A small indoor robot has a box frame of 20 x 20 mm members. This part is the lower side member, which ties four uprights together.

- Datum: its front end, which butts against the rear face of the front upright. That upright has a 5.5 mm cross hole in line with the member's centre.
- Three more uprights stand on its top face, centred 125, 304 and 390 mm from the datum. Each has an M5 thread up its middle, 14 mm deep.
- It may not pass the last upright's rear face, at 400 mm.
- The underside must stay flat, so that the frame can stand on a bench.
- Side panels and brackets will be fixed along it with M5 screws, at places that aren't settled and will change.
- Any upright may press down with 70 N. Dry rooms.
- 10 a year.

The unsettled fixings decide this part. A plain tube would need a new hole for each panel, while slotted profile takes a nut anywhere. So I use 20 x 20 mm extruded 6063-T6 with 6.2 mm slots, sawn to 400 mm and anodised. 70 N is light work for this section.

The front end's core is tapped M5, 14 mm deep, for a screw through the front upright. The other three uprights are held from below, by 5.5 mm holes at 125, 304 and 390 mm. Each has a 9 mm counterbore, 6.1 mm deep. An M5 cap head is 5 mm high, so it lies 1.1 mm under the surface and the underside stays flat. From that seat, 13.9 mm of bar remain, so an M5 x 25 screw reaches 11.1 mm into the upright.

The model, in FreeCAD:

```python
"""Bottom rail. It lies along z, with its front end at z = 0 and its underside toward +x."""

import FreeCAD as App
import Part
from FreeCAD import Vector
import math

CLEAR = {3: 3.4, 4: 4.5, 5: 5.5}  # clearance holes, by thread
BAR, SLOT_W, SLOT_LIP, SLOT_ROOM, CORE, CORE_HOLE, WEB = 20, 6.2, 1.8, 11, 7.8, 4.2, 1.1
BAR_R, END_THREAD, BOLT_SEAT_D = 1, 14, 9
LENGTH = 420
END_X = (LENGTH - BAR) / 2
STEP_X, DIVIDER_X = -65, 114


def bar_section():
    half, lip, core = BAR / 2, BAR / 2 - SLOT_LIP, CORE / 2
    side = [(SLOT_W / 2, half), (SLOT_W / 2, lip), (SLOT_ROOM / 2, lip), (SLOT_ROOM / 2, SLOT_ROOM / 2 + WEB), (core - WEB, core)]
    flat = half - BAR_R
    points = [(-flat, half)] + [(-x, y) for x, y in side] + side[::-1] + [(flat, half)]
    slot = Part.makePolygon([Vector(x, y, 0) for x, y in points])
    middle = flat + BAR_R * math.sqrt(0.5)
    corner = Part.Arc(Vector(flat, half, 0), Vector(middle, middle, 0), Vector(half, flat, 0)).toShape()
    edges = []
    for i in range(4):
        for edge in slot.Edges + [corner]:
            edges.append(edge.rotated(Vector(0, 0, 0), Vector(0, 0, 1), -90 * i))
    outline = Part.Wire(edges)
    core_hole = Part.Wire(Part.makeCircle(CORE_HOLE / 2))
    return Part.makeFace([outline, core_hole], "Part::FaceMakerBullseye")


RAIL_FROM = -END_X + BAR / 2
length = LENGTH - BAR
bolts = [x - RAIL_FROM for x in (STEP_X, DIVIDER_X, END_X)]

section = bar_section()
part = section.extrude(Vector(0, 0, length))

cuts = [Part.makeCylinder(2.5, END_THREAD)]
for z in bolts:
    cuts.append(Part.makeCylinder(CLEAR[5] / 2, BAR, Vector(-BAR / 2, 0, z), Vector(1, 0, 0)))
    cuts.append(Part.makeCylinder(BOLT_SEAT_D / 2, (BAR - CORE) / 2, Vector(CORE / 2, 0, z), Vector(1, 0, 0)))
for tool in cuts:
    part = part.cut(tool)

result = part.removeSplitter()
Part.show(result)
```
